Through the middle of a robot's forearm joint run a 22 mm torch cable, two 8 mm leads and one of 3 mm, while the drive shaft round them spins at up to 2,450 rpm. This part, fixed to the forearm, keeps the two apart. Distances count from the bottom of a 70 mm recess in the forearm, 3 mm deep, which the reducer's ring then covers. The spinning bore is 49 mm wide from 6.5 to 68 mm, then at least 56 mm wide to 180 mm. A fixed guard with a 49.5 mm hole ends at 187 mm. The cables twist and rub as the joint turns ±150°, and a soft dust bush, made to suit, plugs the forearm end round them. We build 400 robots a year with one in each.

Cables rub on the inside and a fast shaft runs 0.5 mm away outside, so the material should slide well and not scuff a jacket. Acetal does both. It is turned from tube, with the tailstock steadying the long end.

The outside is 48 mm, the most that the 49 mm bore allows with running clearance. A 2 mm wall leaves a 44 mm bore. The torch cable's 11 mm radius and an 8 mm lead beside it need 19 of the 22 mm there.

At the forearm end a flange 3 mm thick fills the recess. It is 70.1 mm across, a light press, and the reducer's ring traps it, so no screws are needed.

The length is 188 mm. The far end stands 1 mm out of the guard, so no lead can reach the turning parts.

The model, in build123d:

```python
"""J4 sleeve."""

import math
from collections import namedtuple
from build123d import *

DRAFT, STOCK, LEAD_IN = 1.5, 3, 0.5
PITCH = {3: 0.5, 4: 0.7, 5: 0.8, 6: 1, 8: 1.25, 10: 1.5, 12: 1.75, 14: 2}
CORE = {3: 2.5, 4: 3.3, 5: 4.2, 6: 5, 8: 6.8, 10: 8.5, 12: 10.2}
DRILL_POINT, CUT_ABOVE = 140, 0.5
W32_BORE = 49
BARREL_FRONT = 268
J4_FACE = BARREL_FRONT + 1
SLEEVE_OUTER = W32_BORE - 1
SLEEVE_BORE = 44
SLEEVE_FLANGE = 70
SLEEVE_REAR = 87


def point(way, level, u=0, v=0):
    return Vector({"X": (level, u, v), "Y": (u, level, v), "Z": (u, v, level)}[way[-1]])


def sign(way):
    return -1 if way[0] == "-" else 1


def polar(r, angle, about=(0, 0)):
    return about[0] + r * math.cos(math.radians(angle)), about[1] + r * math.sin(math.radians(angle))


def facing(way, level, at=(0, 0), turn=0):
    """The plane at that level whose z looks along the way."""
    return Plane(point(way, level, *at), x_dir=point(way, 0, *polar(1, turn)), z_dir=point(way, sign(way)))


def inset(circles, by):
    return [(u, v, r - by) for u, v, r in circles]


def arcs(circles):
    """For each circle of an outline: where the band meets it, the middle of its arc, and where it leaves."""
    headings = []
    for (u, v, r), (u2, v2, r2) in zip(circles, circles[1:] + circles[:1]):
        spread = (r2 - r) / math.hypot(u2 - u, v2 - v)
        headings.append(math.degrees(math.atan2(v2 - v, u2 - u) - math.asin(spread if abs(spread) < 1 - 1e-9 else round(spread))))
    out = []
    for (u, v, r), come, go in zip(circles, headings[-1:] + headings[:-1], headings):
        sweep = (go - come) % 360 if r > 0 else -((come - go) % 360)
        out.append([polar(r, come - 90 + sweep * f, (u, v)) for f in (0, 0.5, 1)])
    return out


def outline(way, level, circles):
    """The face inside an outline."""
    with BuildSketch(Plane(point(way, level), x_dir=point(way, 0, 1, 0), z_dir=point(way, 0, 1, 0).cross(point(way, 0, 0, 1)))) as sketch:
        if len(circles) == 1:
            with Locations(circles[0][:2]):
                Circle(circles[0][2])
        else:
            turns = arcs(circles)
            with BuildLine():
                for arc, after in zip(turns, turns[1:] + turns[:1]):
                    ThreePointArc(*arc)
                    if math.dist(arc[2], after[0]) > 1e-5:
                        Line(arc[2], after[0])
            make_face()
    return sketch.sketch.face()


def edges_at(shape, way, level):
    along = point(way, 1)
    return [e for e in shape.edges() if all(abs((e @ t).dot(along) - level) < 1e-3 for t in (0, 0.3, 0.5, 1))]


def slab(way, circles, start, end, parting=None, edge=(0, 0), draft=DRAFT):
    """An outline drawn from start to end. With a parting it has draft from there; edge: the radius at each end."""
    with BuildPart() as body:
        if parting is None:
            extrude(outline(way, start, circles), end - start, dir=point(way, 1))
        else:
            widest = sorted((start, parting, end))[1]
            lean = math.tan(math.radians(draft))
            loft([outline(way, level, inset(circles, abs(level - widest) * lean)) for level in sorted({start, widest, end})], ruled=True)
        for level, radius in zip((start, end), edge):
            if radius:
                fillet(edges_at(body, way, level), radius)
    return body.part


def turned(profile, plane=Plane.XY):
    """A profile of (diameter, level) points, revolved about the plane's z."""
    with BuildPart() as body:
        with BuildSketch(Plane(plane.origin, x_dir=plane.x_dir, z_dir=-plane.y_dir)):
            with BuildLine():
                Polyline([(d / 2, z) for d, z in profile], close=True)
            make_face()
        revolve(axis=Axis(plane.origin, plane.z_dir))
    return body.part


def stepped(*steps):
    """The points of a stepped contour: each step is (diameter, from, to)."""
    return [p for d, a, b in steps for p in ((d, a), (d, b))]


def lathe_profile(outside, inside=(), edge=0.3):
    """A closed profile from two rising lists of steps, with its outer corners broken."""
    points = stepped(*outside) + (stepped(*inside)[::-1] or [(0, outside[-1][2]), (0, outside[0][1])])
    out = []
    for a, b, c in zip(points[-1:] + points[:-1], points, points[1:] + points[:1]):
        back, on = Vector((a[0] - b[0]) / 2, a[1] - b[1]), Vector((c[0] - b[0]) / 2, c[1] - b[1])
        if b[0] and on.cross(back).Z > 1e-9 and min(back.length, on.length) > 2.2 * edge > 0:
            out += [(b[0] + 2 * edge * w.X, b[1] + edge * w.Y) for w in (back.normalized(), on.normalized())]
        else:
            out.append(b)
    return out


Drill = namedtuple("Drill", "way level spots d depth above", defaults=(STOCK,))
Tap = namedtuple("Tap", "way level spots d depth through", defaults=(False,))
Bore = namedtuple("Bore", "way level spots d depth fit", defaults=(False,))
Pocket = namedtuple("Pocket", "way level outline depth")
Facing = namedtuple("Facing", "way level outline stock", defaults=(STOCK,))


def drilled_depth(cut):
    """How deep the full diameter of the drill goes before a tap or a reamer."""
    if isinstance(cut, Tap):
        return cut.depth + (0.5 if cut.through else 3 * PITCH[cut.d])
    return cut.depth + (0.5 if cut.through else 1)


def before_reamer(d):
    return round(d - (0.2 if d <= 13 else 0.5), 1)


def point_length(d):
    return d / 2 / math.tan(math.radians(DRILL_POINT / 2))


def hole_profile(cut):
    if isinstance(cut, Bore):
        mouth = [(cut.d + 2 * (LEAD_IN + CUT_ABOVE), CUT_ABOVE), (cut.d, -LEAD_IN)] if cut.fit else [(cut.d, CUT_ABOVE)]
        return [(0, CUT_ABOVE), *mouth, (cut.d, -cut.depth), (0, -cut.depth)]
    if isinstance(cut, Drill):
        return [(0, cut.above), (cut.d, cut.above), (cut.d, -cut.depth), (0, -cut.depth - point_length(cut.d))]
    d, deep = CORE[cut.d] if isinstance(cut, Tap) else before_reamer(cut.d), drilled_depth(cut)
    return [(0, CUT_ABOVE), (cut.d, CUT_ABOVE), (cut.d, -cut.depth), (d, -cut.depth), (d, -deep), (0, -deep - point_length(d))]


def machine(cuts):
    """Takes the listed features out of the piece that is being built."""
    seats, holes = [], []
    for cut in cuts:
        if isinstance(cut, Facing):
            seats.append(slab(cut.way, cut.outline, cut.level, cut.level + sign(cut.way) * (cut.stock + 0.5)))
        elif isinstance(cut, Pocket):
            seats.append(slab(cut.way, cut.outline, cut.level + sign(cut.way) * CUT_ABOVE, cut.level - sign(cut.way) * cut.depth))
        else:
            hole = turned(hole_profile(cut))
            (seats if isinstance(cut, Bore) else holes).extend(facing(cut.way, cut.level, at) * hole for at in cut.spots)
    for tools in (seats, holes):
        if tools:
            add(tools, mode=Mode.SUBTRACT)


SLEEVE_L = J4_FACE + 6 - SLEEVE_REAR
SLEEVE = lathe_profile([(SLEEVE_FLANGE + 0.1, 0, 3), (SLEEVE_OUTER, 3, SLEEVE_L)], [(SLEEVE_BORE, 0, SLEEVE_L)], LEAD_IN)
profile = SLEEVE
cuts = ()

with BuildPart() as piece:
    add(turned(profile))
    machine(cuts)

result = piece.part
```
